One plate design serves as floor and deck of a small robot car, 24 mm apart; 20,000 a year, 30 g each at most, on our 80 t press. Datum: plate centre, +y to the tail.

M3 fixings: spacers (0, −47), (0, 40.5); caster (0, 47), carrying 2 N; controller posts (−33, −33), (15.3, −32), (7.7, 19.8). 2.9 mm screws: (−10, −29.8), (−20, 19.8).

Motor brackets 1.5 mm thick stand at x = ±22.5, centred on y = 4.3. Each end has two 5 mm tabs, 15 mm over their outer edges, tapering 8° a side. Sensor-holder tabs, 5 × 1.8 mm: (±10, 44.9). Sensor plugs, 10.2 × 2.5 mm together, rise at (0, 31.3), and two 1.6 mm battery wires at (−12, 26).

The wheels' inner faces are at x = ±47. The car turns on the spot. Pupils add M3 parts, or a 9 g servo (23 × 12 mm, screws 28 mm apart) when the sensor is off.

At 20,000 a year a set of dies pays, so the plate is pierced over several stations and then blanked. Aluminium 5052-H32, 1.5 mm thick, gives about 23 g; steel of that thickness would be nearly 70 g. Black anodising protects it from handling.

The outline is a 100 mm circle, with no corners to catch in a turn, cut to 86.5 mm over two flats. That leaves nearly 4 mm to each wheel.

The bracket slots are 1.6 × 5.3 mm, with their outer ends 14.92 mm apart. The 15 mm wedges jam there just before they are fully home. Curved slots at 46 mm radius take the sensor holder's tabs. One window, 23.4 × 12.3 mm, passes the sensor's plugs and the battery wires, or takes the servo once both are out of it. The M3 holes are 3.2 mm, with spares for pupils.

Only 1.4 mm of metal is left outside the holes at y = ±47. The caster's 2 N acts only 6.5 mm from a spacer, so bending there is slight.

The part in build123d (millimetres):

```python
"""Chassis plate."""

from build123d import *

M3_CLEAR = 3.2
PLATE_D, PLATE_W, PLATE_T, PLATE_CORNER, PUNCH_R = 100, 86.5, 1.5, 2, 0.6
CENTRE_HOLE_D = 15
OUTER_HOLE_Y, INNER_HOLE_Y, RIM_HOLE = 47, 40.5, 33
TAIL_HOLE_X, SIDE_HOLE_X, TAIL_HOLE_Y = 7.7, 20, 19.8
PAIRED_HOLES = [(RIM_HOLE, -RIM_HOLE), (RIM_HOLE, -12.5), (RIM_HOLE, 12.5), (RIM_HOLE, RIM_HOLE), (15, 0), (23.8, -8.4), (8.6, -8.4),
                (26.6, -16.3), (5.7, -16.3), (SIDE_HOLE_X, TAIL_HOLE_Y), (TAIL_HOLE_X, TAIL_HOLE_Y)]
SINGLE_HOLES = [(23.5, -30.5), (-25, -32), (0, -OUTER_HOLE_Y), (0, -INNER_HOLE_Y), (0, INNER_HOLE_Y), (0, OUTER_HOLE_Y)]
JACK_POST_HOLE = (15.3, -32)  # under one of the controller posts
RIM_SLOT_R, RIM_SLOT_FROM, RIM_SLOT_TO = 46, 8, 33  # angles from the centre line
NOSE_SLOT, TAIL_SLOT = (10, -32.5, 15), (10, 12.4, 9.6)  # x, y, length
CENTRE_SLOTS = [(-23, 20), (17, 10)]  # y, length
SIDE_SLOTS = [(38.3, 3, 12.4), (26.7, 3, 7.5)]  # x, width, length
CROSS_X, CROSS_ARMS = 16.1, [(14, 6.4), (4.5, 18)]
WINDOW_AT, WINDOW_L, WINDOW_W, SERVO_HOLE_D, SERVO_HOLES = (-5.5, 30.8), 23.4, 12.3, 2, 28  # takes a 9 g servo
AXLE_Y = -16.3
BRACKET_X, BRACKET_W, TAB_W, TAB_PLAY = 22.5, 15, 5, 0.3
WEDGE_BITE = 0.04
SLOT_PLAY = 0.1
SLOT_CORNER = 0.1
BOLT_X = 20.6


def left_and_right(x, y):
    return [(x, y), (-x, y)]


def plate_outline():
    with BuildSketch() as outline:
        Circle(PLATE_D / 2)
        Rectangle(PLATE_W, PLATE_D, mode=Mode.INTERSECT)
        fillet([v for v in outline.vertices() if abs(abs(v.X) - PLATE_W / 2) < 0.01], PLATE_CORNER)
    return outline.sketch


def bracket_slots():
    length = TAB_W + TAB_PLAY
    with BuildSketch() as slots:
        with Locations((0, AXLE_Y + BOLT_X)), GridLocations(2 * BRACKET_X, BRACKET_W - 2 * WEDGE_BITE - length, 2, 2):
            RectangleRounded(PLATE_T + SLOT_PLAY, length, SLOT_CORNER)
    return slots.sketch


def plate_openings():
    with BuildSketch() as cross:
        for w, l in CROSS_ARMS:
            Rectangle(w, l)
        fillet(cross.vertices(), PUNCH_R)
    with BuildSketch() as openings:
        Circle(CENTRE_HOLE_D / 2)
        with Locations(*SINGLE_HOLES, JACK_POST_HOLE, *[p for hole in PAIRED_HOLES for p in left_and_right(*hole)]):
            Circle(M3_CLEAR / 2)
        for start in (90 + RIM_SLOT_FROM, 90 - RIM_SLOT_TO, 270 + RIM_SLOT_FROM, 270 - RIM_SLOT_TO):
            SlotArc(Edge.make_circle(RIM_SLOT_R, start_angle=start, end_angle=start + RIM_SLOT_TO - RIM_SLOT_FROM), M3_CLEAR)
        for x, y, length in (NOSE_SLOT, TAIL_SLOT):
            with Locations(*left_and_right(x, y)):
                SlotOverall(length, M3_CLEAR, rotation=90)
        for y, length in CENTRE_SLOTS:
            with Locations((0, y)):
                SlotOverall(length, M3_CLEAR, rotation=90)
        for x, width, length in SIDE_SLOTS:
            with Locations(*left_and_right(x, 0)):
                RectangleRounded(width, length, PUNCH_R)
        with Locations(*left_and_right(CROSS_X, AXLE_Y)):
            add(cross.sketch)
        with Locations(WINDOW_AT):
            RectangleRounded(WINDOW_L, WINDOW_W, PUNCH_R)
            with GridLocations(SERVO_HOLES, 0, 2, 1):
                Circle(SERVO_HOLE_D / 2)
    return openings.sketch


with BuildPart() as plate:
    extrude(plate_outline(), PLATE_T)
    for openings in (plate_openings(), bracket_slots()):
        extrude(openings, PLATE_T, dir=(0, 0, 1), mode=Mode.SUBTRACT)

result = plate.part
```
